Cameras above a wafer conveyor are set by hand along a bar and then tilted; this piece sits between the bar and one camera's tilting plate, and 600 are needed a year. Measured from the tilt axis, the 12 mm thick bar behind has a 6.6 mm slot level with that axis and 21 mm above the bar's lower edge; the slot ends 211 mm from the bar's middle, and must stop the outermost head 15 mm beyond its place at 178 mm, while the nearest neighbouring head stands 96 mm away. In front, the 8 mm thick tilting plate turns on 6 mm of a 6 x 16 mm dowel and is clamped through arc slots of 27 mm radius, against a fitter's 120 N down on the camera, up to 28 mm beside the axis and 45 mm in front of the plate's back.

The slide and the tilt must be set separately and then hold by friction. I mill a flat 74 x 44 x 12 mm plate in 6061-T6 and anodise it.

Two M6 threads, 30 mm apart, take screws from behind the bar. With the outermost head 193 mm out, its outer screw stands at 208 mm and its side meets the slot's end at 211 mm. Two M4 threads, 54 mm apart, take the tilt's screws from the front, so either setting can be slackened alone.

The thickness keeps everything inside. M6 x 22 screws with 1.6 mm washers enter 22 - 1.6 - 12 = 8.4 mm and stay clear of the tilting plate. The dowel sits 10 mm deep in a reamed press seat and ends 2 mm short of the bar.

A lean tips the plate about the bar's lower edge: 120 x 57 / 21 = 326 N on two M6 screws, little beside some 4 kN of clamping in each.

CAD program (FreeCAD, mm):

```python
"""Slider."""

import FreeCAD as App
import Part
from FreeCAD import Vector

HEAD_L, HEAD_H, HEAD_R = 74, 44, 3
SLIDER_T = 12
SLIDER_HOLES = 30
ARC_R = 27
DOWEL_D = 6
PRESS = 0.02  # interference of pins in their reamed seats


def hole(r, x=0):
    return Part.makeCylinder(r, SLIDER_T + 2, Vector(x, 0, -1))


def pair(apart, r):
    return [hole(r, -apart / 2), hole(r, apart / 2)]


part = Part.makeBox(HEAD_L, HEAD_H, SLIDER_T, Vector(-HEAD_L / 2, -HEAD_H / 2, 0))
corners = [e for e in part.Edges if abs(e.BoundBox.ZLength - SLIDER_T) < 0.01]
part = part.makeFillet(HEAD_R, corners)

holes = [hole((DOWEL_D - PRESS) / 2)]
holes += pair(SLIDER_HOLES, 6 / 2)
holes += pair(2 * ARC_R, 4 / 2)

result = part.cut(holes)
Part.show(result)
```
